A pilot sets the camera's angle on a racing drone by hand before a flight. This part holds the camera between two upright side plates and lets it tilt.

Datum: the middle of the tilt axis, z forward along the lens.

- Side plates: inner faces 40 mm apart.
- On each side, two M2 screws come through fixed holes: one on the tilt axis, one 4.8 mm from it, straight behind when the lens points 39° up. Inside, each pair pulls on a loose nut plate 9.8 × 5 × 2 mm.
- Range: 25 to 55° up, with a stop at both ends.
- Camera: a 32 mm square board with M2 holes on a 28 mm square. Its front is at z = −14.2 mm, behind 3 mm spacers. The lens barrel is 17 mm across and passes forward to z = 5 mm.
- Load: 18 g of camera and mount at 50 g.
- 1,000 a year.

A flat face for the camera and two ears for the side plates make a channel. It is laser-cut from 1.2 mm 5052, which bends to a 1.2 mm inside radius without cracking, and then black anodised.

The face is 35 mm square, which leaves 2.4 mm outside the camera's holes. Its 17.6 mm opening clears the barrel by 0.3 mm all round.

The ears' outer faces are 40 mm apart, so the screws clamp them flat against the side plates. Each has a 2.2 mm hole on the tilt axis and a curved slot of the same width at 4.8 mm radius. The slot's centre line runs from 12.8° on one side to 14.8° on the other. With the screw's 0.1 mm of play that gives −14° and +16° from 39°, so the slot's ends are the stops. The ears are 11 mm wide, enough to keep the nut plate fully on the metal at both ends of the tilt.

CAD program (OpenSCAD, mm):

```openscad
// Camera plate. A channel of black aluminium; its ears turn on the pivot screws, and the lock screws run in their curved slots.

$fn = 96;
eps = 0.01;

M2_CLEAR = 2.2;
POD_W = 40;
CAMERA_TILT = 39;
TILT_RANGE = [25, 55];
GRID_PITCH = [4, 4.8];
PLATE_T = 1.2;
PLATE_BEND_R = 1.2;
PLATE_SIZE = 35;
PLATE_CORNER = 2;
PLATE_FRONT = -10;
PLATE_EAR_W = 11;
PLATE_EAR_TIP = 3;
LOCK_R = GRID_PITCH[1];  // the lock screw sits one hole behind the pivot
LENS_OPENING = 17.6;
CAMERA_HOLES = 28;
CAMERA_SCREWS = [for (x = [1, -1], y = [1, -1]) [x * CAMERA_HOLES / 2, y * CAMERA_HOLES / 2]];
LOCK_PLAY = (M2_CLEAR - 2) / 2 / LOCK_R * 180 / PI;
LOCK_SWING = [TILT_RANGE[0] - CAMERA_TILT + LOCK_PLAY, TILT_RANGE[1] - CAMERA_TILT - LOCK_PLAY];

back = PLATE_FRONT - PLATE_T;
outer = PLATE_BEND_R + PLATE_T;

// Points along an arc, without its last one, so that arcs chain into an outline
function arc(c, r, from, to, n = 48) =
    [for (i = [0 : n - 1]) let (a = from + (to - from) * i / n) c + r * [cos(a), sin(a)]];

// Rounded rectangle, centred in x, standing on y = 0
module rounded(w, h, r) {
    offset(r = r) offset(delta = -r) translate([-w / 2, 0]) square([w, h]);
}

module slot_arc(radius, from, to, width) {
    r = width / 2;
    polygon(concat(
        arc([0, 0], radius + r, from, to),
        arc(radius * [cos(to), sin(to)], r, to, to + 180),
        arc([0, 0], radius - r, to, from),
        arc(radius * [cos(from), sin(from)], r, from + 180, from + 360)
    ));
}

// The bent section, seen from the front
module channel() {
    difference() {
        translate([0, back]) rounded(POD_W, POD_W, outer);
        translate([0, PLATE_FRONT]) rounded(POD_W - 2 * PLATE_T, POD_W, PLATE_BEND_R);
    }
}

// The ears' outline, seen from the side; its lower corners lie below the plate
module ears() {
    bottom = back - 2 * PLATE_CORNER;
    translate([0, bottom]) rounded(PLATE_EAR_W, PLATE_EAR_TIP - bottom, PLATE_CORNER);
}

difference() {
    intersection() {
        rotate([90, 0, 0])
            linear_extrude(PLATE_SIZE + 2, center = true) channel();
        union() {
            rotate([90, 0, 90])
                linear_extrude(POD_W + 2, center = true) ears();
            translate([0, 0, back - eps])
                linear_extrude(PLATE_T + 2 * eps)
                    translate([0, -PLATE_SIZE / 2]) rounded(PLATE_SIZE, PLATE_SIZE, PLATE_CORNER);
        }
    }

    translate([0, 0, back - 1]) {
        cylinder(h = PLATE_T + 2, d = LENS_OPENING);
        for (p = CAMERA_SCREWS)
            translate(p) cylinder(h = PLATE_T + 2, d = M2_CLEAR);
    }

    rotate([90, 0, 90])
        linear_extrude(2 * POD_W, center = true) {
            circle(d = M2_CLEAR);
            slot_arc(LOCK_R, 270 + LOCK_SWING[0], 270 + LOCK_SWING[1], M2_CLEAR);
        }
}
```
